A magnetron feeds 950 W at 2.45 GHz sideways into a furnace cavity. Design the duct between them, without its top plate. Datum: the cavity wall's outer face and the middle of its opening, in mm.

- The opening is 80 wide and 38 high; the duct keeps that section.
- A flat stainless plate closes the top, its underside 19 above the datum. The magnetron's antenna comes down through it, 64 from the wall and in mid-width, and reaches 28 into the duct.
- The duct's closed end must stand 26 beyond the antenna.
- The magnetron, 0.9 kg, rests on that plate.
- Two 2.9 tapping screws for a cover inside the cavity pass through its 0.76 stainless wall at mid-height, 47 each side of the middle, and need metal behind it.
- All seams must be tight to microwaves.
- Quantity: 200 a year.

The section decides whether the wave travels at all. A guide 80 wide cuts off at 300 / (2 x 80) = 1.87 GHz, so 2.45 passes. The next mode starts at 3.75 GHz and can't form.

I fold floor, two sides and end from one blank of 0.76 stainless 304, cut by laser. Then only the corners, the top edge and the joint to the cavity are left to weld, all in the same steel as the neighbours. The inside is 90 long, which is 64 + 26 and puts the end wall where the antenna needs it.

The two upright corners of the closed end must be tight to microwaves too. If side and end wall stopped where their bends do, they would stand 1.5 apart over some 37 of height, and that is twice the sheet's thickness, too wide to weld reliably. So above the bends the end wall runs on by 0.96, and the sides by 1.82, over the end wall's edges. That leaves a seam of 0.1 at each corner, which is fused over its whole height. The small holes at the ends of the bends, under 2 wide, are filled with welding rod.

At the cavity, lips turn outward, so nothing stands into the opening. The one under the floor is 10. Those at the sides are 12 and carry the pilot holes for the cover's screws.

The magnetron's weight bends the duct with 0.9 x 9.81 x 64 = 565 N·mm. Its two sides, 38.8 high, take that at about 1.5 MPa, so thin sheet is enough.

The model, in FreeCAD:

```python
"""Waveguide. Floor, sides and end of the 80 x 38 duct; the origin is at the cavity wall, under the floor."""

import math

import FreeCAD as App
import Part
from FreeCAD import Vector

PAIR = (-1, 1)
T_SKIN = 0.76
PILOT_S = 2.2
CAVITY_FLANGE = 10
DUCT_FLANGE = 12
GUIDE_W = 80
GUIDE_H = 38
GUIDE_L = 90
MICA_PITCH = 94
SEAM_GAP = 0.1  # between end wall and sides, fused after folding
X, Y, Z = Vector(1, 0, 0), Vector(0, 1, 0), Vector(0, 0, 1)


def flange(start, end, inward, up, height, t):
    """A square bend of inside radius t and its leg. start and end lie on the outside corner; the sheet runs inward from there and the leg up."""
    start, end = Vector(*start), Vector(*end)

    def point(u, v):
        return start + inward * u + up * v

    outer = 2 * t - 2 * t * math.sqrt(0.5)
    inner = 2 * t - t * math.sqrt(0.5)
    section = Part.Wire([
        Part.Arc(point(2 * t, 0), point(outer, outer), point(0, 2 * t)).toShape(),
        Part.LineSegment(point(0, 2 * t), point(0, height)).toShape(),
        Part.LineSegment(point(0, height), point(t, height)).toShape(),
        Part.LineSegment(point(t, height), point(t, 2 * t)).toShape(),
        Part.Arc(point(t, 2 * t), point(inner, inner), point(2 * t, t)).toShape(),
        Part.LineSegment(point(2 * t, t), point(2 * t, 0)).toShape(),
    ])
    return Part.Face(section).extrude(end - start)


def tray(x0, x1, y0, y1, t, west=0, east=0, south=0, north=0, relief=0.3):
    """A sheet on z = 0 with flanges of these outside heights, each ending a relief short of the corner."""
    a, b, c, d = x0 + 2 * t * bool(west), x1 - 2 * t * bool(east), y0 + 2 * t * bool(south), y1 - 2 * t * bool(north)
    parts = [Part.makeBox(b - a, d - c, t, Vector(a, c, 0))]
    a, b, c, d = a + relief * bool(west), b - relief * bool(east), c + relief * bool(south), d - relief * bool(north)
    for height, start, end, inward in (
        (west, (x0, c, 0), (x0, d, 0), X),
        (east, (x1, c, 0), (x1, d, 0), -X),
        (south, (a, y0, 0), (b, y0, 0), Y),
        (north, (a, y1, 0), (b, y1, 0), -Y),
    ):
        if height:
            parts.append(flange(start, end, inward, Z, height, t))
    return parts


t, half, height, relief = T_SKIN, GUIDE_W / 2 + T_SKIN, GUIDE_H + T_SKIN, 0.3
parts = tray(-GUIDE_L - t, -2 * t, -half, half, t, west=height, south=height, north=height, relief=relief)
# Above the bends, the end wall runs on to the sides, and the sides run on over its edges
corner = 2 * t + relief  # from the outside to where the bends end
for y0, y1, length in ((half - corner, GUIDE_W / 2 - SEAM_GAP, t), (GUIDE_W / 2, half, corner)):
    for side in PAIR:
        parts.append(Part.makeBox(length, y1 - y0, height - 2 * t, Vector(-GUIDE_L - t, min(side * y0, side * y1), 2 * t)))
parts.append(flange((0, 2 - half, t), (0, half - 2, t), -X, -Z, CAVITY_FLANGE, t))
for side in PAIR:
    parts.append(flange((0, side * GUIDE_W / 2, 2), (0, side * GUIDE_W / 2, height), -X, Y * side, DUCT_FLANGE, t))
guide = parts[0].multiFuse(parts[1:])
for s in PAIR:
    guide = guide.cut(Part.makeCylinder(PILOT_S / 2, t, Vector(0, s * MICA_PITCH / 2, GUIDE_H / 2 + t), -X))

result = guide.removeSplitter()
Part.show(result)
```
